- Closes a service opening in a vehicle's deck, flush with it.
- Datum: the opening's middle. It is 530 across by 495 lengthwise, corner radius 30, in a 10 mm deck.
- A frame under the deck leaves 500 × 465 clear, with its corners cut off by 50. It has M8 threads at ±240 across and ±222.5 lengthwise.
- Fixtures on the deck use M10 screws on a grid that crosses the hatch: 85 and 205 toward the vehicle's centre line, each at 2.5, 102.5 and 202.5 toward the vehicle's middle.
- Below the cover's underside lie a loose motor cable, 26 mm down, and a steering gearmotor, 66 mm down. Both rise by up to 18 mm as the axle rocks.
- One person, about 1 kN, may stand on it.
- It has to be lifted out from above, with no edge to grip.
- 12 a year.

To lie flush on a frame under a 10 mm deck, the cover is 10 mm plate. It measures 527 × 492 with 28.5 mm corners, which leaves a 1.5 mm gap all round. A person in the middle gives about 1 kN × 465 / 4 = 116 N m, or 14 MPa across its width.

Six M10 threads continue the fixture grid. They all lie inside the frame's clear opening, so a screw can pass below, but by no more than 26 − 18 = 8 mm: a longer one could reach the motor cable as the axle rocks. The pattern sits to one side, so a cover put in the wrong way round would miss the grid.

At 20 kg with no edge to grip, it needs a hold: a seventh M10 thread in the middle takes a lifting eye. Four M8 screws are countersunk so that nobody trips.

It is laser-cut from S355, then drilled, countersunk, tapped and painted.

The model, in CadQuery:

```python
"""Right deck hatch."""

import cadquery as cq

DECK_T = 10
COVER_GAP = 1.5
DECK_HATCH = (430, 1802.5, 530, 495)  # x, y, width, length
HATCH_R = 30
HATCH_SCREW_IN = 25
FIXTURE_X = (225, 345)
DECK_FIXTURE_Y = range(1100, 1801, 100)
CLEARANCE = {3: 3.4, 4: 4.5, 5: 5.5, 6: 6.6, 8: 9, 10: 11, 12: 13.5, 14: 15.5, 16: 17.5, 20: 22, 24: 26}


def in_hatch(hatch, x, y):
    return abs(x - hatch[0]) < hatch[2] / 2 and abs(y - hatch[1]) < hatch[3] / 2


DECK_FIXTURES = [(x, y) for x in FIXTURE_X for y in DECK_FIXTURE_Y]


def hatch_cover(hatch, fixtures):
    return (
        cq.Workplane("XY")
        .rect(hatch[2] - 2 * COVER_GAP, hatch[3] - 2 * COVER_GAP)
        .extrude(-DECK_T)
        .edges("|Z")
        .fillet(HATCH_R - COVER_GAP)
        .pushPoints([(0, 0), *[(x - hatch[0], y - hatch[1]) for x, y in fixtures]])  # the middle one takes a lifting eye
        .hole(10)
        .rarray(hatch[2] - 2 * HATCH_SCREW_IN, hatch[3] - 2 * HATCH_SCREW_IN, 2, 2)
        .cskHole(CLEARANCE[8], 2 * (1.12 * 8 + 0.1), 90)
    )


def make_left_deck_hatch():
    return hatch_cover(DECK_HATCH, [p for p in DECK_FIXTURES if in_hatch(DECK_HATCH, *p)])


def make_right_deck_hatch():
    return make_left_deck_hatch().mirror("YZ")


result = make_right_deck_hatch()
```
